This vessel holds liquid over a submerged fogger and guides the air that lifts the fog. Origin: mast axis, underside of the floor; x right, y forward, z up, mm.

- Fogger: 110 across, z −11.5 to 15; three ears at z 11, radius 67.
- Liquid: z 45, tilting 8 degrees.
- Tank above: floor at z 98, on a sponge seal 7 wide and 6 thick, to be squeezed by a third; ribs at z 88, on x ±28 and y −85, 28, bring 200 N.
- Fan: 80 square, screws 71.5 apart, face at y −138, centre z 51.
- Tray: floor at z −17.5; 8 mm pegs at (±111, −45), (±111, 84), (±60, −114); funnel at (100, −95).
- Float: 4 mm pivot pin, 22 long, at x 84, y −30, z 55.5; lever 14.4 wide between the lugs; the float's underside lies 16.5 below the pin and sinks by 12 degrees.
- Level switch M10 at (−85, 45); drain M12 at (−108, 22).
- Cable grommet: 20 mm, rear wall, x −66, z 68.

Chlorine disinfectant; overflow mustn't reach the fan. 2,000 yearly.

Moulded PP stands the chlorine and makes all the seats in one piece, with 3 mm walls.

The fogger hangs in a round well, 116 mm across. On a flat floor it would stand 14.5 mm higher, and the whole basin would need that much more liquid. Hollow feet over the tray's pegs lift the well 2.5 mm clear.

A weir at y −65 parts the wet side from an air bay behind it. At 8 degrees the liquid climbs about 11 mm there, to z 56, and the weir ends at z 78. What still slops over leaves the bay by a spout above the funnel. The fan's duct is closed below z 28, so that shallow water in the bay stays out of the fan. The fan's two lower screw holes, at z 15, lie lower still: right through the wall, they would let water weep out along the screws. So all four holes are blind, 10 mm deep from the fan's face; the screws reach 8.4 mm in, and at least 3 mm of wall stays behind the holes.

Six ribs on the walls carry the tank. Two slotted lugs take the float's pin, and a low rib catches the float when the basin is dry. The fogger's screw holes are blind, which keeps the floor tight.

The model, in FreeCAD:

```python
"""Basin. The fan blows into the air bay at the rear and over the weir into the wet basin. The air bay takes any overflow, and drains through its spout.

Heights here start at the ground: z = 392 is the underside of the floor, the brief's z 0."""

import math
import FreeCAD as App
import Part
from FreeCAD import Vector

WALL = 3  # covers, tank and basin
THIN = 2.5  # small mouldings
DRAFT = 1
PIN_DRAFT = 0.6
PILOT = 2.3
FAN_P = 71.5  # screw pitch of the standard 80 mm fan
FAN_BORE = 76.4  # air duct's inner diameter
LEAD_GROMMET = (20, 6.5)  # hole in the rear wall, bore for the cable; the fogger's plug passes the hole
PLATE_T = 4  # deck, shelf and top plate
TOP_Z = (368, 368 + PLATE_T)
TRAY_FLOOR = TOP_Z[1] + THIN
BASIN_PLAN, BASIN_Z = (-125, 125, -128, 100, 14), (392, 490)
BASIN_SEAL = (7, 6)  # width and thickness of the sponge that the tank squeezes by a third
BASIN_RIM = BASIN_Z[1] - BASIN_SEAL[1] * 2 / 3
TANK_RIBS, TANK_STEP_Z = ((-28, 28), (-85, 28)), BASIN_Z[1] - 10  # x and y of the ribs under the tank, and their lower edge
WEIR_Y, WEIR_TOP = -65, 470  # the liquid stands at about 437, and at 448 by the weir on 8 degrees; what slops over it drains to the floor
FEET = [(x, y) for reach, y in ((111, -45), (111, 84), (60, -114)) for x in (-reach, reach)]
FOOT_PEG = (8, 9)  # the basin's feet stand over these pegs of the drip tray
FOGGER_D, FOGGER_Z, FOGGER_EARS = 110, (380.5, 407), (67, 403, 1.5)  # the sealed fogger; circle, seat and thickness of its three ears
SUMP_D, SUMP_Z = FOGGER_D + 6, FOGGER_Z[0] - 0.5
FAN_Y = -138
FAN_Z = 443
FAN_SILL = 420
WALL_HOLE = (-66, 460)  # for the fogger's cable
LEVEL_AT, VALVE_AT = (-85, 45), (84, -44)
DRAIN_AT = (-108, 22)
OVERFLOW_AT = (100, -95)
SPOUT, SPOUT_Z = (30, 14), (381, TRAY_FLOOR + 1)  # its mouth and throat; the throat's height and the spout's end
LEVEL_HOLE, TAIL_HOLE = 10.4, 12.4  # for the level switch, M10, and the hose tail, M12
FLOAT_PIVOT = (-30, 447.5)
FLOAT_DROP = 12
FLOAT_H = 15
LEVER_W = 14.4
TRUNNION = (4, 22)
FLOAT_REST_Y = 45  # the sunk float lies on a rib here
FLOOR_ROUND = 2  # inside corners of tank and basin


def tan(degrees):
    return math.tan(math.radians(degrees))


def corners(x, y):
    return [(sx * x, sy * y) for sx in (-1, 1) for sy in (-1, 1)]


def polar(r, count, start=0):
    return [(r * math.cos(math.radians(start + 360 * k / count)), r * math.sin(math.radians(start + 360 * k / count))) for k in range(count)]


def wedge(lower, upper, z0, z1):
    """A block with flat sides between two rectangles (x0, x1, y0, y1), at z0 and z1."""
    x0, x1, y0, y1 = lower
    u0, u1, v0, v1 = upper
    block = Part.makeWedge(x0, z0, -y1, -v1, u0, x1, z1, -y0, -v0, u1)
    return block.rotated(Vector(0, 0, 0), Vector(1, 0, 0), 90)


def drafted(plan, start, end, inset=0, draft=DRAFT):
    """A rounded rectangle (x0, x1, y0, y1, corner radius), drawn in by inset, from start to end, narrowing by the draft angle on the way."""
    x0, x1, y0, y1, r = plan
    (z0, a), (z1, b) = sorted([(start, inset), (end, inset + abs(end - start) * tan(draft))])
    if not r:
        return wedge((x0 + a, x1 - a, y0 + a, y1 - a), (x0 + b, x1 - b, y0 + b, y1 - b), z0, z1)
    left, right, rear, front = x0 + r, x1 - r, y0 + r, y1 - r
    body = wedge((left, right, y0 + a, y1 - a), (left, right, y0 + b, y1 - b), z0, z1)
    parts = [wedge((x0 + a, x1 - a, rear, front), (x0 + b, x1 - b, rear, front), z0, z1)]
    up = Vector(0, 0, 1)
    for x, y, angle in ((right, front, 0), (left, front, 90), (left, rear, 180), (right, rear, 270)):
        centre = Vector(x, y, z0)
        parts.append(Part.makeCone(r - a, r - b, z1 - z0, centre, up, 90).rotated(centre, up, angle))
    return body.fuse(parts).removeSplitter().Solids[0]


def pins(spots, d, start, end, draft=0, on=App.Placement()):
    """A round boss or hole at each spot, d across at start and narrowing by the draft angle toward end."""
    length = abs(end - start)
    way = on.Rotation.multVec(Vector(0, 0, math.copysign(1, end - start)))
    bodies = []
    for x, y in spots:
        base = on.multVec(Vector(x, y, start))
        if draft:
            bodies.append(Part.makeCone(d / 2, d / 2 - length * tan(draft), length, base, way))
        else:
            bodies.append(Part.makeCylinder(d / 2, length, base, way))
    return bodies


def fork(x, spot, width, length, reach):
    """A slot up from the spot, round at its foot and opening by twice the draft angle; it cuts by reach to each side of x."""
    y, z = spot
    half, mouth = width / 2, width / 2 + length * tan(2 * DRAFT)
    x0 = x - reach
    left, right = Vector(x0, y - half, z), Vector(x0, y + half, z)
    foot = Part.Arc(left, Vector(x0, y, z - half), right).toShape()
    sides = Part.makePolygon([right, Vector(x0, y + mouth, z + length), Vector(x0, y - mouth, z + length), left])
    return Part.Face(Part.Wire([foot] + sides.Edges)).extrude(Vector(2 * reach, 0, 0))


REAR = App.Placement(Vector(0, 0, 0), App.Rotation(Vector(1, 0, 0), 90))  # x and z as they are, its normal points to -y
AXIS = [(0, 0)]
FOGGER_SCREWS = polar(FOGGER_EARS[0], 3, 90)
FAN_SCREWS = [(x, FAN_Z + z) for x, z in corners(FAN_P / 2, FAN_P / 2)]
BASIN_FLOOR = BASIN_Z[0] + WALL


def tub(plan, top, low, inset):
    """An open vessel's outside, or with an inset its inside, with a rounded floor."""
    body = drafted(plan, top, low + inset, inset)
    floor_edges = [e for e in body.Edges if abs(e.CenterOfMass.z - low - inset) < 0.01]
    return body.makeFillet(FLOOR_ROUND + WALL - inset, floor_edges)


def funnel(sizes, top, throat, end, grow):
    """At the overflow: a cone from the mouth down to the throat and a spigot under it; grown by a wall, its outside."""
    mouth, bore = (d / 2 + grow for d in sizes)
    x, y = OVERFLOW_AT
    return [
        Part.makeCone(bore, mouth, top - throat, Vector(x, y, throat)),
        Part.makeCone(bore - (throat - end) * tan(PIN_DRAFT), bore, throat - end, Vector(x, y, end)),
    ]


def float_seat():
    """On the basin's floor: two slotted lugs for the trunnions, with a web between them, and the rib that the sunk float lies on."""
    x, (y, z) = VALVE_AT[0], FLOAT_PIVOT
    sunk = z - (FLOAT_REST_Y + 1 - y) * tan(FLOAT_DROP) - (FLOAT_H + WALL / 2) / math.cos(math.radians(FLOAT_DROP))
    lugs = []
    for side in (-1, 1):
        middle = x + side * (LEVER_W + WALL - 0.4) / 2
        lugs.append(drafted((middle - WALL / 2, middle + WALL / 2, y - 8, y + 8, 0), BASIN_FLOOR, z + 5, draft=PIN_DRAFT))
    web = drafted((x - LEVER_W / 2 - 1, x + LEVER_W / 2 + 1, y - 1.3, y + 1.3, 0), BASIN_FLOOR, z - 10, draft=PIN_DRAFT)
    seat = web.fuse(lugs).cut(fork(x, FLOAT_PIVOT, TRUNNION[0] + 0.3, 6, TRUNNION[1]))
    rib = drafted((x - 10, x + 10, FLOAT_REST_Y - 1.2, FLOAT_REST_Y + 1.2, 0), BASIN_FLOOR, sunk, draft=PIN_DRAFT)
    return [seat, rib]


low, top = BASIN_Z[0], BASIN_RIM
wall_y = -BASIN_PLAN[2] - 2.3

# the duct's bore; under the sill the wall stays
duct = pins([(0, FAN_Z)], FAN_BORE, -FAN_Y, wall_y - 5, DRAFT, REAR)[0]
duct = duct.cut(drafted(BASIN_PLAN, FAN_SILL, low, (top - FAN_SILL) * tan(DRAFT)))

# the weir and six seats, rooted 1 mm deep in the floor
root, spread = BASIN_FLOOR - 1, -tan(PIN_DRAFT)
inner = [drafted((BASIN_PLAN[0], BASIN_PLAN[1], WEIR_Y - 1.7, WEIR_Y + 1.7, 0), root, WEIR_TOP, spread, PIN_DRAFT)]
side, front = BASIN_PLAN[1], BASIN_PLAN[3]
seats = [(x - 1.8, x + 1.8, front - 9, front, 0) for x in TANK_RIBS[0]] + [(*sorted((k * side, k * (side - 8))), y - 1.8, y + 1.8, 0) for k in (-1, 1) for y in TANK_RIBS[1]]
for seat in seats:  # the tank's ribs stand on these
    inner.append(drafted(seat, root, TANK_STEP_Z, spread, PIN_DRAFT))
core = tub(BASIN_PLAN, top, low, WALL / 2)
inner = [body.common(core) for body in inner]

basin = tub(BASIN_PLAN, top, low, 0).cut(tub(BASIN_PLAN, top, low, WALL))
basin = basin.fuse(inner).fuse(float_seat()).removeSplitter()
basin = basin.fuse(pins([(0, FAN_Z)], FAN_BORE + 5, wall_y, -FAN_Y, DRAFT, REAR))  # the fan's duct and bosses
basin = basin.fuse(pins(FAN_SCREWS, 7.6, wall_y, -FAN_Y, DRAFT, REAR))
basin = basin.cut(duct)
basin = basin.cut(pins(FAN_SCREWS, 2.9, -FAN_Y, -FAN_Y - 10, PIN_DRAFT, REAR))  # blind, so that the air bay stays tight; the screws reach 8.4 mm in
basin = basin.cut(pins([WALL_HOLE], LEAD_GROMMET[0], -FAN_Y, wall_y - 5, on=REAR))
basin = basin.fuse(pins(AXIS, SUMP_D + 2 * WALL, low, SUMP_Z - WALL, DRAFT))
basin = basin.cut(pins(AXIS, SUMP_D, BASIN_FLOOR, SUMP_Z, DRAFT))
basin = basin.fuse(pins(FOGGER_SCREWS, 6.4, BASIN_FLOOR, FOGGER_EARS[1], DRAFT))
basin = basin.cut(pins(FOGGER_SCREWS, PILOT, FOGGER_EARS[1], low + 1.8))  # blind, so that the floor stays tight
basin = basin.fuse(pins(FEET, FOOT_PEG[0] + 5.6, low, TRAY_FLOOR, DRAFT))
basin = basin.cut(pins(FEET, FOOT_PEG[0] + 0.6, TRAY_FLOOR, low, PIN_DRAFT))
basin = basin.cut(pins(FEET, FOOT_PEG[0] + 2.2, TRAY_FLOOR, TRAY_FLOOR + 1, 45))
basin = basin.fuse(funnel(SPOUT, BASIN_FLOOR, *SPOUT_Z, WALL)).removeSplitter()
basin = basin.cut(funnel(SPOUT, BASIN_FLOOR, *SPOUT_Z, 0))
basin = basin.cut(pins([LEVEL_AT], LEVEL_HOLE, low, BASIN_FLOOR))
basin = basin.cut(pins([DRAIN_AT], TAIL_HOLE, low, BASIN_FLOOR))

result = basin.removeSplitter()
Part.show(result)
```
